A servo folds each landing leg of a drone through this lever and a link. With the leg down, the two stand almost in line and take the landing as a 1.6 kN thrust. The servo's shaft has a 25-tooth spline, 5.9 mm over the teeth and 4 mm long, with an M3 thread in its end. It must not carry that thrust, so a fixed bush, 12 mm bore and 8 mm long, surrounds it; the spline lies in the bush's inner end. The link's pin is 54 mm from this axis and needs a 6 mm seat. The link, 4 mm thick, runs on the bush's side with 0.5 mm between. Its 4 mm stop pin, 13 mm back from the knee and 7.5 mm off the lever's centre line, must land on the lever's edge. 360 yearly.

The lever brings its own journal, 11.94 mm across and 8.5 mm long. It runs in the bush and leaves the lever 0.5 mm clear of it, so the thrust goes into the bush and the spline only turns the lever. Journal, outline and holes are milled in one set-up from 7075, and the spline is broached right through.

The arm is 11 mm wide, which puts its edge 5.5 mm off the centre line, where the stop pin touches. Thickness is set by the link pushing beside the lever. At 6 mm the offset is 5.5 mm, so 1.6 kN bends it sideways with 8.8 N m. At the pin's hole only 5 mm of width is left, and stress reaches at most about 350 MPa, against a yield near 500. At 4 mm it would pass 600. A 17 mm boss, blended in with 12 mm radii, surrounds the spline.

CAD program (build123d, mm):

```python
"""Crank. Its journal runs in the fixed bush, and is splined onto the servo's shaft."""

from collections import namedtuple
from math import cos, radians, sin
from build123d import *

UP = (0, 0, 1)
Bore = namedtuple("Bore", "at along d depth kind", defaults=("drill",))
PITCH = {3: 0.5, 4: 0.7, 5: 0.8, 6: 1.0, 6.35: 1.27, 8: 0.75}
LEAD_IN = 0.3
RUN_OUT = 3  # pitches of drilled hole under a blind thread
SPLINE_D = 5.9
SPLINE_ROOT = 5.4
SPLINE_TEETH = 25
BRIDGE_BOSS = 17
SHAFT_D = 12
SHAFT_BUSH_L = 8
SHAFT_PLAY = 0.06
CRANK_L = 54
STRUT_W = 11
STRUT_GAP = 0.5
CRANK_T = 6  # the link thrusts beside it, and bends it sideways
PIN_SEAT = 6


def polar(radius, angle):
    return radius * cos(radians(angle)), radius * sin(radians(angle))


def facing(at, direction):
    return Plane(at, z_dir=direction).location


SHAFT_L = SHAFT_BUSH_L + STRUT_GAP
CRANK_HOLES = [Bore((0, 0, -SHAFT_L), UP, SPLINE_ROOT, SHAFT_L + CRANK_T), Bore((CRANK_L, 0, 0), UP, PIN_SEAT, CRANK_T, "ream")]


def rod(d, start, end, at=(0, 0, 0), along=UP, mode=Mode.ADD):
    add(Solid.make_cylinder(d / 2, end - start, Plane(at, z_dir=along).offset(start)), mode=mode)


def prism(points, start, end, r=0, plane=Plane.XY, mode=Mode.ADD):
    with BuildSketch(plane.offset(start)) as outline:
        Polygon(*points, align=None)
        if r:
            fillet(outline.vertices(), r)
    extrude(outline.sketch, end - start, dir=plane.z_dir, mode=mode)


def drill(bores):
    tools = []
    for at, along, d, depth, kind in bores:
        r = d / 2
        wall = [(r + LEAD_IN, 0), (r, LEAD_IN), (r, depth)] if kind == "ream" else [(r, 0), (r, depth)]
        tip = depth
        if kind == "blind":
            core, floor = r - PITCH[d] / 2, depth + RUN_OUT * PITCH[d]
            wall, tip = wall + [(core, depth), (core, floor)], floor + 0.6 * core
        half = Face(Wire.make_polygon([(x, 0, z) for x, z in [(0, 0), *wall, (0, tip)]]))
        tools.append(facing(at, along) * Solid.revolve(half, 360, Axis.Z))
    add(tools, mode=Mode.SUBTRACT)


SOCKET_LEAD = 0.5


def spline(play=0):
    return [polar(((SPLINE_ROOT if i % 2 else SPLINE_D) - play) / 2, 180 * i / SPLINE_TEETH) for i in range(2 * SPLINE_TEETH)]


with BuildPart() as crank:
    with BuildSketch() as outline:
        Circle(BRIDGE_BOSS / 2)
        with Locations((CRANK_L / 2, 0)):
            SlotCenterToCenter(CRANK_L, STRUT_W)
        fillet([v for v in outline.vertices() if 0 < v.X < CRANK_L / 2], 12)
    extrude(amount=CRANK_T)
    rod(SHAFT_D - SHAFT_PLAY, -SHAFT_L, 0)
    chamfer(crank.edges().group_by(Axis.Z)[0], SOCKET_LEAD)
    prism(spline(), -SHAFT_L, CRANK_T, mode=Mode.SUBTRACT)
    drill(CRANK_HOLES[1:])

result = crank.part
```
